This is the one key on top of a robot vacuum, pressed by finger or foot in a living room. It must also let sound through to three microphones. Measure from its centre and from the lid's top face. It sits in a three-armed opening, arms 11.3 mm wide and 37.4 mm long at 30°, 150° and 270°, with the shell's floor 2.5 mm down. It may stand up to 2 mm proud. The switch plunger is on the centre, 8.1 mm down, and needs 1.2 mm of travel; the way to it is a 4.2 mm hole. Round that hole a coil spring, 7.5 mm outside, pushes up with about 1 N. The shell has three windows, 3.05 x 5.2 mm, at (16.7, 9.8), (-16.7, 9.8) and, turned 90°, (0, -19.2), whose undersides are 9 mm down. The switch's circuit board lies under them, its top 12.4 mm down. The microphones lie 30 mm out, one under each arm. We need 200,000 a year.

The key has to move 1.2 mm, stay captive and not jam. I mould it in PC-ABS, which is tough enough for snap legs and takes the light grey paint.

The plate follows the opening with a 0.4 mm gap. Its underside is 1.3 mm below the lid's top, so it lands on the shell's floor after exactly 1.2 mm and the switch isn't crushed. It stands 1.4 mm proud, with a 1.2 mm rounded edge. A 3.9 mm post runs down through the spring to the plunger.

Three legs pass through the windows and catch underneath against the spring. Going in, each bends about 0.42 mm over 8.2 mm: 1.5 × 1.4 × 0.42 / 8.2² = 1.3% strain, fine for a single assembly. The barbs need a slide each in the mould. A 1.4 mm hole in each arm serves its microphone, and shallow grooves mark the arms.

The model, in build123d:

```python
"""Button, in the robot's coordinates: its centre is at x = 0, y = 98, and the lid's top face at z = 93."""

import math
from build123d import *

DRAFT = 0.6
TOP_Z = 93
LID_Z = 90.5
BUTTON_AT, BUTTON_ARM, BUTTON_W, MIC_R = (0, 98), 37, 10.5, 30
BUTTON_ANGLES = (30, 150, 270)
CATCH_Z = 84
BUTTON_HOOKS = [(17, 107.8, 0), (-17, 107.8, 180), (0, 78.5, 270)]
BUTTON_TRAVEL = 1.2
KEY_BOARD_Z = 79
KEY_HEIGHT = 4.3


def polar(r, angle, about=(0, 0)):
    return (about[0] + r * math.cos(math.radians(angle)), about[1] + r * math.sin(math.radians(angle)))


def bearing_to(a, b):
    return math.degrees(math.atan2(b[1] - a[1], b[0] - a[0]))


def discs(d, *places):
    with BuildSketch() as s, Locations(*(places or [(0, 0)])):
        Circle(d / 2)
    return s.sketch


def outline(*corners):
    """A polygon through (x, y) or (x, y, corner radius)."""
    with BuildSketch() as s:
        Polygon(*[c[:2] for c in corners], align=None)
        for x, y, r in (c for c in corners if len(c) == 3 and c[2]):
            fillet(s.vertices().sort_by_distance((x, y, 0))[0], r)
    return s.sketch


def wrap(*circles):
    """The outline of a band stretched round circles (x, y, r)."""
    reach = lambda c, a: c[0] * math.cos(a) + c[1] * math.sin(a) + c[2]
    seen = [max(circles, key=lambda c: reach(c, k * math.pi / 720)) for k in range(1440)]
    rim = [c for c, before in zip(seen, seen[-1:] + seen) if c != before]
    pairs = list(zip(rim, rim[1:] + rim[:1]))
    ways = [bearing_to(a, b) - math.degrees(math.acos((a[2] - b[2]) / math.dist(a[:2], b[:2]))) for a, b in pairs]
    with BuildSketch() as s:
        with BuildLine():
            for (a, b), before, way in zip(pairs, ways[-1:] + ways, ways):
                ThreePointArc(polar(a[2], before, a), polar(a[2], before + (way - before) % 360 / 2, a), polar(a[2], way, a))
                Line(polar(a[2], way, a), polar(b[2], way, b))
        make_face()
    return s.sketch


def slot(a, b, w):
    return wrap((*a, w / 2), (*b, w / 2))


def spot(x, y, turn=0):
    return Location((x, y, 0), turn)


def faces_of(sketches):
    return [f for s in (sketches if isinstance(sketches, list) else [sketches]) for f in s.faces()]


def prisms(sketches, z0, z1, lean=DRAFT, on=Plane.XY):
    """Each face of the sketches, extruded from z0 to z1 above the plane and drafted to narrow toward z1 (to widen, if lean is negative)."""
    made = []
    for face in faces_of(sketches):
        with BuildPart() as p:
            extrude(Pos(0, 0, z0) * face, abs(z1 - z0), dir=(0, 0, z1 - z0))
            if lean:
                draft(p.faces().sort_by(Axis.Z)[1:-1], Plane.XY.offset(z0), lean if z1 > z0 else -lean)
        made.append(on.location * p.solid())
    return made


def pad(sketches, z0, z1, lean=DRAFT, on=Plane.XY):
    add(prisms(sketches, z0, z1, lean, on))


def pocket(sketches, z0, z1, lean=DRAFT, on=Plane.XY):
    add(prisms(sketches, z0, z1, lean, on), mode=Mode.SUBTRACT)


FRONT = Plane.XZ
MICS = [polar(MIC_R, a, BUTTON_AT) for a in BUTTON_ANGLES]


def three_arms(length, width):
    with BuildSketch() as s:
        for a in BUTTON_ANGLES:
            add(slot(BUTTON_AT, polar(length - width / 2, a, BUTTON_AT), width))
        fillet(s.vertices().sort_by_distance((*BUTTON_AT, 0))[:3], 16 - width / 2)
    return s.sketch


def hook(z_root, z_catch, nose=2.4):
    """A pair of snap legs in section, with their barbs outward."""
    leg = [(1.4, z_root), (2.8, z_root), (2.8, z_catch), (3.3, z_catch), (3.3, z_catch - 0.5), (2.6, z_catch - nose), (1.55, z_catch - nose)]
    return [outline(*leg), outline(*[(-y, z) for y, z in leg])]


with BuildPart() as p:
    pad(three_arms(BUTTON_ARM, BUTTON_W), LID_Z + BUTTON_TRAVEL, TOP_Z + 1.4, 2)
    fillet(p.edges().group_by(Axis.Z)[-1], 1.2)
    pocket(discs(1.4, *MICS), LID_Z, TOP_Z + 2, 0)
    pocket([slot(polar(11, a, BUTTON_AT), polar(23, a, BUTTON_AT), 1.4) for a in BUTTON_ANGLES], TOP_Z + 1.1, TOP_Z + 2, 0)
    pad(discs(3.9, BUTTON_AT), TOP_Z, KEY_BOARD_Z + 1.6 + KEY_HEIGHT, 0.6)
    for at in BUTTON_HOOKS:
        add([spot(*at) * Pos(-1.7, 0) * leg for leg in prisms(hook(TOP_Z, CATCH_Z - 0.02, 1.8)[0], -2.3, 2.3, 0, FRONT)])

result = p.part
```
